A ball launcher's height is set by sliding one aluminium tube in another. This part sits on the top end of the fixed tube, guides the moving one and is the lower stop of the travel.

Heights are from the fixed tube's top end:
- Fixed tube: 57 mm outside, 1.5 mm wall.
- Moving tube: 52 mm outside, on the same axis, 200 mm of travel, moved by hand.
- At the lowest position the turret's underside, a ring of 53 mm bore and 57 mm outside, must land 3 mm above the datum, with up to 100 N.
- Side load from the moving tube: up to 115 N.
- It must not lift off or turn when the tube is pulled up.
- A parallel post stands 83 mm behind the axis; the front is free.

We need 2,000 a year, for indoor use.

Nylon slides on aluminium without grease and takes knocks, and a moulding gives guide, stop and clamp in one piece.

A 3 mm lip lies over the end of the fixed tube. Its bore is 52.3 mm, 0.15 mm clear of the moving tube all round, so 115 N presses with only 115 / (52 x 3) = 0.7 MPa. The turret lands on the lip, and the load goes straight down into the tube's end without relying on the clamp's grip.

Below the lip, 24 mm of skirt surrounds the fixed tube. Its first 7 mm are straight and grip; the rest opens by 1° to free the core. The skirt is slit at the front, away from the post, between two 4 mm ears with a hole for an M5 pinch screw 44 mm from the axis. The ears blend into the ring with a 4 mm radius and end in beads, cored from below to avoid thick plastic. Alone, they are too weak for the screw, which would fold them across the 3.3 mm gap. A bought nylon spacer, 2.5 mm long and 10 mm outside, therefore sits on the screw between them; it stops them after they have closed by 0.8 mm. It is a piece of its own, so the model below shows only the collar.

The part in FreeCAD (millimetres):

```python
"""Tube collar."""

import FreeCAD as App
import Part
from FreeCAD import Vector
from math import atan2, cos, pi, radians, sin, sqrt, tan

DRAFT = 1
PIN_DRAFT = 0.6
SEAT_L = 7
THIN_WALL = 2
CLEAR = {2.2: 2.5, 2.9: 3.2, 3: 3.4, 3.5: 3.9, 3.9: 4.3, 4: 4.5, 5: 5.5, 6: 6.6}  # clearance hole of each screw
LOWER_TUBE = 57
UPPER_TUBE = 52
COLLAR_H, COLLAR_LIP, COLLAR_OD, COLLAR_EAR, COLLAR_SCREW_X = 27, 3, 64, 56, 44
EAR_T, EAR_GAP, EAR_BEAD, EAR_BLEND = 4, 3, 6.8, 4


def peg(d, z0, z1, at, slope=PIN_DRAFT):
    """A boss or core pin of diameter d at z0 that tapers towards z1."""
    x, y = at
    return Part.makeCone(d / 2, d / 2 - (z1 - z0) * tan(radians(slope)), z1 - z0, Vector(x, y, z0))


COLLAR_SCREW_Z = COLLAR_LIP - COLLAR_H / 2
EAR = EAR_GAP / 2 + EAR_T
drilled = True

foot, out, tip = COLLAR_LIP - COLLAR_H, EAR + 0.15, COLLAR_EAR - EAR_BEAD / 2
beads = [(tip, s * (EAR - 0.7)) for s in (-1, 1)]
lean = COLLAR_H * tan(radians(PIN_DRAFT))


def outline(z, inset):
    """The ring and its ears at height z, with the sides moved in by inset."""
    r, side, end, blend = COLLAR_OD / 2 - inset, out - inset, tip - inset, EAR_BLEND + inset
    # centre of the blend between ring and ear
    cy = out + EAR_BLEND
    cx = sqrt((COLLAR_OD / 2 + EAR_BLEND) ** 2 - cy ** 2)
    a = atan2(cy, cx)
    mid = (a + pi + 1.5 * pi) / 2

    def pair(x, y):
        return Vector(x, y, z), Vector(x, -y, z)

    ring, ring_m = pair(r * cos(a), r * sin(a))
    bend, bend_m = pair(cx + blend * cos(mid), cy + blend * sin(mid))
    root, root_m = pair(cx, side)
    corner, corner_m = pair(end, side)
    curves = [
        Part.Arc(ring, Vector(-r, 0, z), ring_m),
        Part.Arc(ring_m, bend_m, root_m),
        Part.LineSegment(root_m, corner_m),
        Part.LineSegment(corner_m, corner),
        Part.LineSegment(corner, root),
        Part.Arc(root, bend, ring),
    ]
    return Part.Wire([c.toShape() for c in curves])


collar = Part.makeLoft([outline(foot, 0), outline(COLLAR_LIP, lean)], True, True)
# each ear ends in a bead
collar = collar.multiFuse([peg(EAR_BEAD, foot, COLLAR_LIP, at) for at in beads]).removeSplitter()

# cored from below
for at in beads:
    collar = collar.cut(peg(EAR_BEAD - 2 * THIN_WALL, foot, 0, at))

# a moulded bore that grips: straight from z = 0, then opening towards the foot
knee = -SEAT_L
flare = (knee - foot) * tan(radians(DRAFT))
collar = collar.cut(Part.makeCylinder(LOWER_TUBE / 2, SEAT_L, Vector(0, 0, knee)))
collar = collar.cut(Part.makeCone(LOWER_TUBE / 2 + flare, LOWER_TUBE / 2, knee - foot, Vector(0, 0, foot)))
collar = collar.cut(Part.makeCylinder((UPPER_TUBE + 0.3) / 2, COLLAR_H + 2, Vector(0, 0, foot - 1)))

# the gap between the ears
gap = EAR_GAP / 2 + 0.3
slot = Part.Face(Part.makePolygon([
    Vector(0, -gap, foot),
    Vector(0, gap, foot),
    Vector(0, gap - lean, COLLAR_LIP),
    Vector(0, -gap + lean, COLLAR_LIP),
    Vector(0, -gap, foot),
])).extrude(Vector(COLLAR_EAR + 2, 0, 0))
collar = collar.cut(slot)

if drilled:
    # the pinch screw also passes a loose 2.5 mm spacer between the ears
    collar = collar.cut(Part.makeCylinder(
        CLEAR[5] / 2, COLLAR_OD, Vector(COLLAR_SCREW_X, -COLLAR_OD / 2, COLLAR_SCREW_Z), Vector(0, 1, 0)))

result = collar
Part.show(result)
```
